On the left arm of a chair scale, seen from the front and so at the patient's right, his forearm and hand rest on a pad, and he pushes himself up on it with 750 N. It sits on the level end of a 25 mm tube with a 3 mm wall. From the tube's front end, at 30 and 118 mm, the upper wall has 8.5 mm holes and the lower wall 4 mm holes, through which 3.5 x 13 mm screws come up from below. The tube is straight for 215 mm. Towards the seat the pad may reach 20 mm from the tube's axis, and away from it 60 mm. Skin, sweat and disinfectant touch it every day. 3,000 of this hand are made each year.

A forearm wants more width than a 25 mm tube, but there is only 20 mm on the seat's side. So the pad is lopsided: 16 mm inwards and 38 mm outwards at the hand, narrowing to 13 mm at the rear. It is 148 mm long, and its inner top edge is rounded to 13 mm for the arm. The other top edges, at the front, outside and rear, are rounded to 2 mm, and the lower edge, where the fingers curl under the outer wall, to 1 mm all round. Left sharp, they could hurt thin skin when he pushes himself up. The mould parts where the lower round meets the wall.

It is moulded in ABS with a 2.5 mm wall, open below. Five cross ribs, 1.5 mm at the tip and so thinner than the wall against sink marks, are cut to the tube's curve and carry the push straight into it.

Two pegs go down through the tube's upper holes almost to its lower wall. They locate the pad, and the short screws bite in them about 9 mm deep. No screw shows from above or touches the arm. The inner wall stops 2 mm above the tube's axis and the outer one higher, so the pad drops straight on.

The model, in FreeCAD:

```python
"""Left pad. An arm pad; its origin is the front end of the tube's axis."""

import FreeCAD as App
import Part
from FreeCAD import Vector
from math import radians, sqrt, tan

DRAFT = 2
ARM_D = 25
PAD = [(-16, 0, 4, 0), (38, 0, 6, 420), (13, 148, 7, 0), (-16, 148, 7, 0)]
PAD_TOP = 18
PAD_WALL, PAD_SCREWS, PAD_SPIGOT = 2.5, (30, 118), 8
PAD_UNDERSIDE = [(-40, 2), (13, 2), (20, 11), (70, 11)]


def outline_of(corners, inset=0):
    """A wire with these corners, edges straight or bowed, less an inset all round."""
    (left, front, r1, _), (x2, _, r2, bow), (x3, back, r3, _), (_, _, r4, _) = corners

    # the right edge is bowed outwards, the other three are straight and square
    a, b = Vector(x2, front, 0), Vector(x3, back, 0)
    outward = (b - a).cross(Vector(0, 0, 1)).normalize()
    centre = (a + b) * 0.5 - outward * sqrt(bow**2 - ((b - a).Length / 2) ** 2)

    def beside_bow(y, r):
        return Vector(centre.x + sqrt((bow - r) ** 2 - (y - centre.y) ** 2), y, 0)

    c1 = Vector(left + r1, front + r1, 0)
    c2 = beside_bow(front + r2, r2)
    c3 = beside_bow(back - r3, r3)
    c4 = Vector(left + r4, back - r4, 0)
    to_left, to_front, to_back = Vector(-1, 0, 0), Vector(0, -1, 0), Vector(0, 1, 0)

    rounds = []
    for c, r, u, v in (
        (c1, r1, to_left, to_front),
        (c2, r2, to_front, (c2 - centre).normalize()),
        (c3, r3, (c3 - centre).normalize(), to_back),
        (c4, r4, to_back, to_left),
    ):
        r = r - inset
        rounds.append(Part.Arc(c + u * r, c + (u + v).normalize() * r, c + v * r))
    k1, k2, k3, k4 = rounds
    curves = [
        k1,
        Part.LineSegment(k1.EndPoint, k2.StartPoint),
        k2,
        Part.Arc(k2.EndPoint, centre + outward * (bow - inset), k3.StartPoint),
        k3,
        Part.LineSegment(k3.EndPoint, k4.StartPoint),
        k4,
        Part.LineSegment(k4.EndPoint, k1.StartPoint),
    ]
    return Part.Wire([c.toShape() for c in curves])


def prism(points, direction):
    """A prism on the polygon with these corners."""
    return Part.Face(Part.makePolygon([*points, points[0]])).extrude(direction)


def rib(y, tip, root, t, draft):
    """A rib across the pad at y, t thick at its tip."""
    foot = t / 2 + abs(root - tip) * tan(radians(draft))
    profile = [(-t / 2, tip), (t / 2, tip), (foot, root), (-foot, root)]
    return prism([Vector(-20, y + dy, z) for dy, z in profile], Vector(60, 0, 0))


def boss(at, d, tip, root, draft=DRAFT):
    """A round boss or core pin, d across at its tip."""
    h = abs(root - tip)
    return Part.makeCone(
        d / 2, d / 2 + h * tan(radians(draft)), h, Vector(*at, tip), Vector(0, 0, root - tip)
    )


def form(inset):
    profile = [
        (-16.5 + inset, -1),
        (50, -1),
        (50, PAD_TOP - 2 - inset),
        (-16 + inset, PAD_TOP - inset),
    ]
    section = prism([Vector(x, -200, z) for x, z in profile], Vector(0, 400, 0))
    top_edge = max(section.Edges, key=lambda e: e.CenterOfMass.z)
    section = section.makeFillet(13 - inset, [top_edge])

    h = PAD_TOP + 2
    bottom = outline_of(PAD, inset)
    top = outline_of(PAD, inset + h * tan(radians(DRAFT))).translated(Vector(0, 0, h))
    return Part.makeLoft([bottom, top], True, True).common(section)


hollow = form(PAD_WALL)
for y in (12, 52, 74, 96, 136):
    hollow = hollow.cut(rib(y, -1, PAD_TOP, 1.5, 0.5))

underside = prism(
    [Vector(x, -400, z) for x, z in [*PAD_UNDERSIDE, (70, -400), (-40, -400)]],
    Vector(0, 800, 0),
)
# so that the pad's lower edge has no kinks and can be rounded in one run
underside = underside.makeFillet(3, [e for e in underside.Edges if e.BoundBox.YLength > 1])
tube = Part.makeCylinder(ARM_D / 2, 160, Vector(0, 155, 0), Vector(0, -1, 0))

# bare hands grip the top and lower edges; each fillet runs on from one edge all round the pad
body = form(0)
top_face = max(body.Faces, key=lambda f: f.CenterOfMass.z)
body = body.makeFillet(2, [max(top_face.Edges, key=lambda e: e.CenterOfMass.x)])
body = body.cut(underside)
low_face = min(body.Faces, key=lambda f: f.CenterOfMass.z)
body = body.makeFillet(1, [min(low_face.Edges, key=lambda e: e.CenterOfMass.x)])

pad = body.cut(hollow).cut(tube)
for y in PAD_SCREWS:
    pad = pad.fuse(boss((0, y), PAD_SPIGOT - 0.8, -9, PAD_TOP - 2, 0.8))
for y in PAD_SCREWS:
    pad = pad.cut(boss((0, y), 2.35, PAD_TOP - PAD_WALL - 1, -9, 0.6))

result = pad.mirror(Vector(0, 0, 0), Vector(1, 0, 0))
Part.show(result)
```
